A robot hand must go onto the arm's tool flange as a closed unit, with no access to the flange screws once it is on. This part makes the connection. Datum: the flange face, z toward the hand.

- Flange: ISO 9409-1-50-4-M6, with four M6 threads on a 50 mm circle at 45°, a recess 31.5 mm wide and 4 mm deep, and a 6 mm dowel on that circle at 0°, standing 2.5 mm proud.
- Hand: its neck has a 69 mm bore, 10 mm deep, ending in a shoulder 2.5 mm wide. Its wall can be drilled to suit.
- A 3.5 mm cable and its plug pass through the middle.
- Load: 5 kg with the hand, 7.5 N m of tilt and 9.6 N m of twist at peak.
- The hand must fit in one direction only.

We need 40 a year.

The flange screws and the hand's screws can't both be reached from the front, so the disc stays on the flange and the hand is held from the side.

It is turned from 6061 bar, 68.96 mm in diameter and 10 mm thick, to fill the neck and meet its shoulder. A spigot 3.5 mm long enters the 4 mm recess, so the disc seats on the flange face and not on the recess floor. The four M6 heads sink 6.2 mm, below the top face.

Three radial M3 threads at z = 6.6 mm hold the hand. Twist loads each with 9.6 / (3 × 0.0345) = 93 N, which is little for an M3. Two of the three are shifted 4 mm sideways. The spacing is then uneven, and the hand goes on in one direction only.

A 24 mm bore passes the cable with its plug. A reamed hole takes the flange's dowel.

The model, in OpenSCAD:

```openscad
/* Hand adapter. Stays on the tool flange; the closed hand slips over it. */

$fn = 192;
eps = 0.01;

// M3
tap = 3;
pitch = 0.5;  // ISO metric coarse
tap_drill = 2.5;

// M6
clear = 6.6;  // ISO 273 medium
counterbore = 10.6;

pilot_play = 0.04;  // off the diameter of a spigot
pin_play = 0.05;  // on the hole that slips over a dowel
lead_in = 0.4;
hole_lead = 0.3;

// tool flange, ISO 9409-1-50-4-M6
flange_circle = 25;
flange_screw = 6;
flange_recess = 31.5;
flange_depth = 4;
flange_dowel = 6;

// adapter
radius = 34.5;
thick = 10;
bore = 24;
level = 6.6;
screws = [[60, 4], [180, 0], [300, -4]];  // in the neck; screws: angle, and how far aside
screw_depth = 7;

function xy(corner) = [corner[0], corner[1]];

// The points of a closed outline whose corners are (u, v) or (u, v, chamfer).
function broken(corners) = let (n = len(corners)) [
    for (k = [0 : n - 1])
        let (corner = corners[k], p = xy(corner))
        each len(corner) == 2 ? [p] : [
            for (other = [corners[(k + n - 1) % n], corners[(k + 1) % n]])
                let (way = xy(other) - p)
                p + way * corner[2] / norm(way)
        ]
];

// The half section, as (radius, z).
module adapter_section() {
    spigot = flange_recess / 2 - pilot_play / 2;
    outside = radius - pilot_play / 2;
    back = 0.5 - flange_depth;
    polygon(broken([
        [bore / 2, back, 0.5],
        [spigot, back, lead_in],
        [spigot, 0],
        [outside, 0, lead_in],
        [outside, thick, 0.6],
        [bore / 2, thick, 1]
    ]));
}

module flange_screw_hole() {
    head = flange_screw + 0.2;
    translate([0, 0, -eps])
        cylinder(d = clear, h = thick + 2 * eps);
    translate([0, 0, thick - head])
        cylinder(d = counterbore, h = head + eps);
}

module dowel_hole() {
    r = (flange_dowel + pin_play) / 2;
    translate([0, 0, -eps])
        cylinder(r = r, h = thick + 2 * eps);
    translate([0, 0, -eps])
        cylinder(r1 = r + hole_lead + eps, r2 = r, h = hole_lead + eps);
}

module tapped_hole() {
    translate([0, 0, -eps]) {
        cylinder(d = tap, h = screw_depth + eps);
        cylinder(d = tap_drill, h = screw_depth + 2 * pitch + eps);
    }
}

// They are unevenly spaced, so that the hand goes on one way only.
module adapter_screws() {
    for (screw = screws)
        rotate([0, 0, screw[0]])
            translate([radius, screw[1], level])
                rotate([0, -90, 0])
                    tapped_hole();
}

module adapter_holes() {
    for (angle = [45 : 90 : 315])
        rotate([0, 0, angle])
            translate([flange_circle, 0, 0])
                flange_screw_hole();
    translate([flange_circle, 0, 0])
        dowel_hole();
    adapter_screws();
}

difference() {
    rotate_extrude()
        adapter_section();
    adapter_holes();
}
```
